Live solder joints on a ring-shaped board need a cover that also keeps them from the earthed bearing boss in the middle. Datum: the board's top face and the motor axis, cable side up.

The board is 1 mm thick with a 39.2 mm bore. A plastic rim, 52.6 to 54.5 mm in diameter, surrounds it, level with its top; your part can stand there. Under the board, the plastic leaves a bore of 39.1 mm. At the bottom a key 1.1 mm wide, 25 to 26.4 mm from the axis, rises 1 mm above the board. The boss inside is up to 36.4 mm across, and the bracket's wall begins at 54.8 mm. An earth wire passes 3.5 mm above the board.

Five cores of 1.4 mm come in side by side from the top, over a width of 8 mm, and run round above the board, up to 2 mm high. The joints should stay visible for inspection. 325 V, 100 °C or a little more, no mechanical load. 20,000 a year.

To leave the joints in sight after gluing, the cap is moulded in clear polycarbonate, V0 grade.

It is a shallow ring channel with 1 mm walls. The outer wall, 54.2 mm across, stands on the plastic rim. The ceiling lies 2.2 mm above the board, over cores that reach 2 mm, and the top at 3.2 mm stays under the earth wire.

The inner wall goes on as a skirt, 38.9 mm outside, 2 mm below the board's top. It centres the cap in the board's bore and puts solid plastic between the copper's edge and the boss. Its 36.9 mm bore clears the boss.

A notch 12 mm wide in the outer wall lets the cores in, and one of 1.5 mm fits over the key and fixes the angle. Walls have 1° of draft and the notches 3°, so a two-plate mould makes the part without slides.

CAD program (build123d, mm):

```python
"""Insulating cap. The outer wall stands on the insulator's rim, z = 0, and the skirt reaches through the board."""

import math
from build123d import *

DRAFT = 1
CHAMFER = 0.3
LEAD_SLOT = 10
SHUT_OFF = 3
KEY_W, KEY_H = 1.1, 2  # the key's height counts from the board's underside; it clocks the board and the cap
BOARD_D, BOARD_BORE, BOARD_T = 52.5, 39.2, 1  # the rear insulator's rim rises round its edge
CAP_D, CAP_WALL, CAP_H = 54.2, 1, 3.2
SKIRT_D, SKIRT_L = BOARD_BORE - 0.3, 2  # centres the cap in the board's bore, and stands between the copper and the bearing boss


def lean(depth, angle):
    return abs(depth) * math.tan(math.radians(angle))


def section(*points):
    """A half section through the axis, from points (radius, z) or (radius, z, fillet)."""
    with BuildSketch(Plane.XZ) as half:
        with BuildLine():
            Polyline(*[p[:2] for p in points], close=True)
        make_face()
        for r, z, radius in (p for p in points if len(p) > 2):
            fillet(half.vertices().sort_by_distance((r, z, 0))[0], radius)
    return half.sketch


def cap_notches():
    """Where the leads come in, and where the insulator's key stands."""
    with BuildPart() as notches:
        for y, wide, high in ((BOARD_D / 2, LEAD_SLOT + 2, CAP_H - CAP_WALL), (-BOARD_D / 2, KEY_W + 0.4, KEY_H - BOARD_T + 0.2)):
            with BuildSketch():
                with Locations((0, y)):
                    Rectangle(wide, LEAD_SLOT / 2)
            extrude(amount=high, taper=SHUT_OFF)
    return notches.part


outer, skirt, ceiling = CAP_D / 2, SKIRT_D / 2, CAP_H - CAP_WALL
inner, bore, side = outer - CAP_WALL, skirt - CAP_WALL, lean(SKIRT_L + ceiling, DRAFT)
with BuildPart() as cap:
    revolve(section((inner, 0), (outer, 0), (outer - lean(CAP_H, DRAFT), CAP_H, 1.5 * CAP_WALL), (bore + lean(SKIRT_L + CAP_H, DRAFT), CAP_H, CAP_WALL), (bore, -SKIRT_L), (skirt - CHAMFER, -SKIRT_L), (skirt, CHAMFER - SKIRT_L),
                    (skirt + side, ceiling, CAP_WALL / 4), (inner - lean(ceiling, DRAFT), ceiling, CAP_WALL / 2)), Axis.Z)
    add(cap_notches(), mode=Mode.SUBTRACT)

result = cap.part
```
